The middle layer of a small servo's case holds all gear centres between two 35.8 × 19.5 mm covers, 12.4 apart; 30,000 a year. The datum is the output axis at the lower seam, x away from the motor; the case ends at x 9. A 12 × 15 motor with a 4 mm nose stands at (−19.5, −1.7), its face at height 11. Gears rest at heights 13.3, 12.25 and 5.2 on pins of 1, 1.2 and 1.5 at (−19.89, 3.84), (−15.38, −1.58) and (−8.99, 2.16). A bush, 6.2 × 3, tops out at 8.7 inside the output wheel's 10.6 bore and takes 61 N. The wheel's stop rib, 22° wide from radius 4.15 outward, must be caught 155° either way. A 9 mm square potentiometer with a 5 mm boss has its top at 4; its board's top is at the seam. Four 1.6 screws pass at 32 × 15.5.

Every centre depends on this piece, so it is one moulding in stiff PA6-GF30, and one half of the mould forms all the centres. It is cored from both ends: motor and electronics enter from below, gears from above.

The deck over the motor is 0.8 thick. Under the output a 1.0 deck drops to height 5, which makes room for a long wheel. A 7.9 collar rises from it and leaves about 0.85 of wall round the bush's seat, which is 0.06 tight. The same stepped bore centres the potentiometer's boss, and four crush ribs key its body. A 28° lug along the collar gives (360 − 28 − 22) / 2 = 155° either way.

The pin seats are blind and 0.01 tight. Over the motor the second pin has only 0.9 of depth, so the cover must hold its other end. Lips 0.6 high locate both covers.

The model, in FreeCAD:

```python
"""Middle case. X runs from the motor's end of the case and Z from 5 below the lower seam, so the output axis meets that seam at (26.8, 0, 5)."""

import FreeCAD as App
import Part
from FreeCAD import Vector
from math import acos, atan2, cos, degrees, dist, radians, sin, sqrt, tan

LENGTH, WIDTH, CORNER_R = 35.8, 19.5, 2.5
BOTTOM_H = 5
MIDDLE_H = 12.4
LOWER_SEAM = BOTTOM_H
UPPER_SEAM = LOWER_SEAM + MIDDLE_H
SEAM_BREAK = 0.1
DRAFT, CORE_DRAFT = 1, 0.5
WALL, SKIN, DECK_T = 1.1, 0.8, 1  # side walls; roofs, floors and ribs; the deck under the output
INSIDE_R, ROOT_R = 0.4, 0.25  # upright corners and floor edges
LIP_T = 0.5
LIP_H = 0.6
LIP_END = 4.7
LEAD_IN, SEAT_PLAY = 0.2, 0.1
SCREW_PITCH_X, SCREW_PITCH_Y = 32, 15.5
SCREW_HOLE = 1.8
POST_R = 1.9
SCREWS = [((LENGTH + i * SCREW_PITCH_X) / 2, j * SCREW_PITCH_Y / 2) for i in (-1, 1) for j in (-1, 1)]
STAGES = [(0.3, 8, 29, 0.14), (0.3, 9, 38, 0.12), (0.4, 8, 29, 0.12), (0.5, 8, 29, 0.1)]
CENTRES = [module * (pinion + wheel) / 2 for module, pinion, wheel, _ in STAGES]
OUTPUT_FACE = 6.4
WHEEL_GAP = 0.45
SWEEP_GAP = 0.3
OUTPUT_X, MOTOR_X = 26.8, 7.3
MOTOR_Y = -1.7  # the motor stands aside, so that the first wheel runs beside the third
FIRST_BEARING, THIRD_BEARING = 94, 166.5  # the gear pins' directions from motor and output


def polar(radius, angle, centre=(0, 0)):
    return centre[0] + radius * cos(radians(angle)), centre[1] + radius * sin(radians(angle))


def bearing(start, end):
    return degrees(atan2(end[1] - start[1], end[0] - start[0]))


OUTPUT_AT, MOTOR_AT = (OUTPUT_X, 0), (MOTOR_X, MOTOR_Y)
FIRST_AT = polar(CENTRES[0], FIRST_BEARING, MOTOR_AT)
THIRD_AT = polar(CENTRES[3], THIRD_BEARING, OUTPUT_AT)
PIN_SPAN = dist(FIRST_AT, THIRD_AT)
PIN_ANGLE = degrees(acos((CENTRES[1] ** 2 + PIN_SPAN ** 2 - CENTRES[2] ** 2) / (2 * CENTRES[1] * PIN_SPAN)))
SECOND_AT = polar(CENTRES[1], bearing(FIRST_AT, THIRD_AT) - PIN_ANGLE, FIRST_AT)
MOTOR_FACE = 16
MOTOR_NOSE_D = 4
NOSE_PLAY = 0.02
HIGH_DECK, LOW_DECK = MOTOR_FACE + SKIN, 10
UNDER_DECK = LOW_DECK - DECK_T
CRADLE_BORE, CRADLE_R, CRADLE_Z, CRADLE_RIB_X = 12.4, 7.1, 6.5, (6.75, 7.7)
FIRST_Z, THIRD_Z = HIGH_DECK + 1.5, LOW_DECK + 0.2
THIRD_WHEEL_Z = HIGH_DECK + WHEEL_GAP
OUTPUT_TOP = THIRD_WHEEL_Z - WHEEL_GAP
OUTPUT_Z = OUTPUT_TOP - OUTPUT_FACE
FIRST_PIN_D = 1
SECOND_PIN_D = 1.2
PIN_Z = MOTOR_FACE + 0.35
PIN_BOSS_D = 2.7
MAIN_PIN_D = 1.5
MAIN_PIN_Z = 8.3
PIN_GRIP = 0.01
PIN_BOSS_RELIEF = 0.3
PIN_BREAK = 0.05
STOP_ROOM_H = 3.6
SHOULDER_Z = OUTPUT_Z + STOP_ROOM_H - SWEEP_GAP
LOWER_BUSH_D = 6.2
LOWER_BUSH_L = 3
LOWER_BUSH_Z = SHOULDER_Z - LOWER_BUSH_L
BUSH_GRIP, COLLAR_D, COLLAR_TOP = 0.06, 7.9, SHOULDER_Z - SEAT_PLAY
STOP_R = 5.1
STOP_LUG_ANGLE = 28
POT_W = 9
POT_H = 4
POT_POCKET_H = 1.8
POT_PLAY = 0.3
POT_BOSS_D = 5
PILOT_PLAY = 0.04
RIB_R = 0.3
RIB_L = 1.7
RIB_GRIP = 0.05
POCKET_RIB_PITCH = 6
BOARD_T = 1
BOARD_Z = UNDER_DECK - POT_H - BOARD_T
LEDGE_X = 15.5
LEDGE_REACH = 1.1
Z_AXIS = Vector(0, 0, 1)


def plan_wire(plan, z, lean=0):
    """The wire at height z of a right-angled plan, given as counterclockwise corners (x, y, radius), its sides moved in by lean."""
    corners = []
    for before, corner, after in zip(plan[-1:] + plan[:-1], plan, plan[1:] + plan[:1]):
        x, y, r = corner
        a = Vector(x - before[0], y - before[1], 0).normalize()
        b = Vector(after[0] - x, after[1] - y, 0).normalize()
        turn = round(a.cross(b).z)  # 1 at an outward corner, -1 at an inward one
        point = Vector(x, y, z) + (b - a) * (turn * lean)
        r = r - turn * lean if r else 0
        corners.append((point - a * r, point + (b - a) * (r * (1 - sqrt(0.5))), point + b * r, r))
    edges = []
    for (start, middle, end, r), following in zip(corners, corners[1:] + corners[:1]):
        if r:
            edges.append(Part.Arc(start, middle, end).toShape())
        edges.append(Part.LineSegment(end, following[0]).toShape())
    return Part.Wire(edges)


def drafted(plan, start, end, angle=DRAFT, end_r=0):
    """The plan drawn from height start to height end, its walls leaning in, its far edges rounded by end_r."""
    lean = abs(end - start) * tan(radians(angle))
    prism = Part.makeLoft([plan_wire(plan, start), plan_wire(plan, end, lean)], True, True)
    if end_r:
        prism = prism.makeFillet(end_r, at_height(prism.Edges, end))
    return prism


def at_height(edges, z):
    return [e for e in edges if all(abs(v.Z - z) < 0.01 for v in e.Vertexes)]


def drafted_disc(diameter, centre, start, end, angle=DRAFT):
    near_r = diameter / 2
    far_r = near_r - abs(end - start) * tan(radians(angle))
    low_r, high_r = (near_r, far_r) if end > start else (far_r, near_r)
    return Part.makeCone(low_r, high_r, abs(end - start), Vector(*centre, min(start, end)))


def rectangle(length, width, centre, r=0):
    x, y = centre
    return [(x + i * length / 2, y + j * width / 2, r) for i, j in ((-1, -1), (1, -1), (1, 1), (-1, 1))]


def outline(inset=0):
    return rectangle(LENGTH - 2 * inset, WIDTH - 2 * inset, (LENGTH / 2, 0), CORNER_R - inset)


def room(post_r, inset=WALL, corner_r=INSIDE_R):
    """The plan inside the walls, less the four screw posts."""
    x1, x2 = inset, (LENGTH - SCREW_PITCH_X) / 2 + post_r
    y1, y2 = WIDTH / 2 - inset, SCREW_PITCH_Y / 2 - post_r
    return [(x1, -y2, corner_r), (x2, -y2, post_r), (x2, -y1, corner_r),
            (LENGTH - x2, -y1, corner_r), (LENGTH - x2, -y2, post_r), (LENGTH - x1, -y2, corner_r),
            (LENGTH - x1, y2, corner_r), (LENGTH - x2, y2, post_r), (LENGTH - x2, y1, corner_r),
            (x2, y1, corner_r), (x2, y2, post_r), (x1, y2, corner_r)]


def lips(start, end):
    """Four lips along the walls, between the screw posts."""
    outside = WALL - LIP_T
    long, short = LENGTH - 2 * LIP_END, WIDTH - 2 * LIP_END
    shapes = []
    for x, y, length, width in ((LIP_END, outside - WIDTH / 2, long, LIP_T), (LIP_END, WIDTH / 2 - WALL, long, LIP_T),
                                (outside, -short / 2, LIP_T, short), (LENGTH - WALL, -short / 2, LIP_T, short)):
        lip = Part.makeBox(length, width, LIP_H, Vector(x, y, min(start, end)))
        rims = [(e, e.CenterOfMass) for e in at_height(lip.Edges, end)]
        rims = [e for e, c in rims if min(c.x, LENGTH - c.x, WIDTH / 2 - abs(c.y)) < outside + 0.01]
        shapes.append(lip.makeChamfer(LEAD_IN, rims))
    return shapes


def cradle(radius, rib_x, start, end):
    """The motor's end of the case: half a ring, tied to both side walls."""
    # The cone's seam is turned into the rib
    ring = drafted_disc(2 * radius, MOTOR_AT, start, end, CORE_DRAFT).rotated(Vector(*MOTOR_AT, 0), Z_AXIS, 180)
    rib = drafted(rectangle(rib_x, WIDTH, (rib_x / 2, 0)), start, end, CORE_DRAFT)
    return ring.fuse(rib)


def stop_lug(start, end):
    """A sector around the output axis, its root inside the collar."""
    half = radians(STOP_LUG_ANGLE / 2)
    far = STOP_R + 1
    sections = []
    for z, lean in ((start, 0), (end, abs(end - start) * tan(radians(CORE_DRAFT)))):
        tip = lean / sin(half)
        y = (far - tip) * tan(half)
        points = [Vector(OUTPUT_X + tip, 0, z), Vector(OUTPUT_X + far, -y, z), Vector(OUTPUT_X + far, y, z)]
        sections.append(Part.makePolygon(points + points[:1]))
    # The cone's seam is turned away from the lug
    rim = drafted_disc(2 * STOP_R, OUTPUT_AT, start, end, CORE_DRAFT).rotated(Vector(*OUTPUT_AT, 0), Z_AXIS, 180)
    return rim.common(Part.makeLoft(sections, True, True))


def mouth(diameter, at, z, size=LEAD_IN, opens=1):
    """The lead-in of a hole that opens at height z, upward or (opens=-1) downward."""
    return Part.makeCone(diameter / 2 + size, diameter / 2 - size, 2 * size, Vector(*at, z), Vector(0, 0, -opens))


def pin_boss(diameter, at, start, end):
    """A gear's thrust boss, its edge relieved for the tips of the next wheel."""
    boss = drafted_disc(diameter, at, start, end)
    return boss.makeChamfer(PIN_BOSS_RELIEF, at_height(boss.Edges, end))


def crush_rib():
    """A round rib that hangs from z = 0, with a tapered lead-in at its free end."""
    shank = Part.makeCylinder(RIB_R, RIB_L - LEAD_IN, Vector(0, 0, LEAD_IN - RIB_L))
    return shank.fuse(Part.makeCone(RIB_R - LEAD_IN, RIB_R, LEAD_IN, Vector(0, 0, -RIB_L)))


case = drafted(outline(), UPPER_SEAM, LOWER_SEAM, CORE_DRAFT)
case = case.makeChamfer(SEAM_BREAK, at_height(case.Edges, LOWER_SEAM) + at_height(case.Edges, UPPER_SEAM))

# Gear well above the deck and electronics room below it
case = case.cut(drafted(room(POST_R), UPPER_SEAM, LOW_DECK, CORE_DRAFT, ROOT_R))
electronics = drafted(room(POST_R), LOWER_SEAM, UNDER_DECK, CORE_DRAFT, ROOT_R)
# The motor's bore opens the end of the room
motor_end = Part.makeBox(6, WIDTH, 6, Vector(-1, -WIDTH / 2, LOWER_SEAM - 1))
case = case.cut(electronics.cut(motor_end))

# Motor cradle under the high deck
for start, end in ((LOW_DECK, HIGH_DECK), (UNDER_DECK, CRADLE_Z)):
    block = cradle(CRADLE_R, CRADLE_RIB_X[1], start, end)
    case = case.fuse(block.common(drafted(outline(WALL / 2), start, end, CORE_DRAFT)))
bore = cradle(CRADLE_BORE / 2, CRADLE_RIB_X[0], LOWER_SEAM, MOTOR_FACE)
case = case.cut(bore.common(drafted(room(POST_R), LOWER_SEAM, MOTOR_FACE, CORE_DRAFT))).removeSplitter()
case = case.cut(Part.makeCylinder((MOTOR_NOSE_D + NOSE_PLAY) / 2, SKIN, Vector(*MOTOR_AT, MOTOR_FACE)))
case = case.cut(mouth(MOTOR_NOSE_D, MOTOR_AT, MOTOR_FACE, opens=-1))

# Blind seats of the gear pins
case = case.fuse(pin_boss(PIN_BOSS_D, FIRST_AT, HIGH_DECK, FIRST_Z))
case = case.fuse(pin_boss(PIN_BOSS_D, SECOND_AT, HIGH_DECK, THIRD_WHEEL_Z))
case = case.fuse(drafted_disc(MAIN_PIN_D + 2 * SKIN, THIRD_AT, LOW_DECK, THIRD_Z))
case = case.fuse(drafted_disc(MAIN_PIN_D + 2 * SKIN, THIRD_AT, UNDER_DECK, MAIN_PIN_Z - SKIN)).removeSplitter()
for at, pin_d, face, end in ((FIRST_AT, FIRST_PIN_D, FIRST_Z, PIN_Z), (SECOND_AT, SECOND_PIN_D, THIRD_WHEEL_Z, PIN_Z),
                             (THIRD_AT, MAIN_PIN_D, THIRD_Z, MAIN_PIN_Z)):
    case = case.cut(Part.makeCylinder((pin_d - PIN_GRIP) / 2, face - end, Vector(*at, end)))
    case = case.cut(mouth(pin_d, at, face, PIN_BREAK))

# Collar, and along it the lug that stops the output gear just beyond its range
collar = drafted_disc(COLLAR_D, OUTPUT_AT, LOW_DECK, COLLAR_TOP, CORE_DRAFT)
collar = collar.fuse(stop_lug(LOW_DECK, COLLAR_TOP)).removeSplitter()
case = case.fuse(collar).removeSplitter()

# One stepped bore seats the lower bush and centres the potentiometer
case = case.cut(Part.makeCylinder((LOWER_BUSH_D - BUSH_GRIP) / 2, COLLAR_TOP - LOWER_BUSH_Z, Vector(*OUTPUT_AT, LOWER_BUSH_Z)))
case = case.cut(Part.makeCylinder((POT_BOSS_D + PILOT_PLAY) / 2, COLLAR_TOP - UNDER_DECK, Vector(*OUTPUT_AT, UNDER_DECK)))
case = case.cut(mouth(LOWER_BUSH_D, OUTPUT_AT, COLLAR_TOP, LEAD_IN / 2))
case = case.cut(mouth(POT_BOSS_D, OUTPUT_AT, UNDER_DECK, opens=-1))

# Square pocket that keys the potentiometer between four crush ribs
pocket_w = POT_W + POT_PLAY
pocket_z = UNDER_DECK - POT_POCKET_H
inside = rectangle(pocket_w, pocket_w, OUTPUT_AT, INSIDE_R)
around = rectangle(pocket_w + 2 * SKIN, pocket_w + 2 * SKIN, OUTPUT_AT, INSIDE_R + SKIN)
down = Vector(0, 0, -POT_POCKET_H)
pocket = Part.Face(plan_wire(around, UNDER_DECK)).extrude(down)
pocket = pocket.cut(Part.Face(plan_wire(inside, UNDER_DECK)).extrude(down))
pocket = pocket.cut(Part.makeLoft([plan_wire(inside, pocket_z + LEAD_IN), plan_wire(inside, pocket_z, -LEAD_IN)], True, True))
case = case.fuse(pocket).removeSplitter()
for i in (-1, 1):
    for j in (-1, 1):
        # Each rib's seam is turned into the pocket's wall
        rib = crush_rib().rotated(Vector(0, 0, 0), Z_AXIS, 0 if i > 0 else 180)
        x = OUTPUT_X + i * (POT_W / 2 + RIB_R - RIB_GRIP)
        case = case.fuse(rib.translated(Vector(x, j * POCKET_RIB_PITCH / 2, UNDER_DECK)))

# Ledges for the board's free end
for side in (-1, 1):
    ledge_at = (LEDGE_X, side * (WIDTH / 2 - WALL - (LEDGE_REACH - LEAD_IN) / 2))
    case = case.fuse(drafted(rectangle(SKIN, LEDGE_REACH + LEAD_IN, ledge_at), UNDER_DECK, BOARD_Z + BOARD_T, CORE_DRAFT))
case = case.removeSplitter()

# Lips and screw holes
case = case.multiFuse(lips(UPPER_SEAM, UPPER_SEAM + LIP_H) + lips(LOWER_SEAM, LOWER_SEAM - LIP_H)).removeSplitter()
for at in SCREWS:
    case = case.cut(Part.makeCylinder(SCREW_HOLE / 2, MIDDLE_H, Vector(*at, LOWER_SEAM)))

result = case.removeSplitter()
Part.show(result)
```
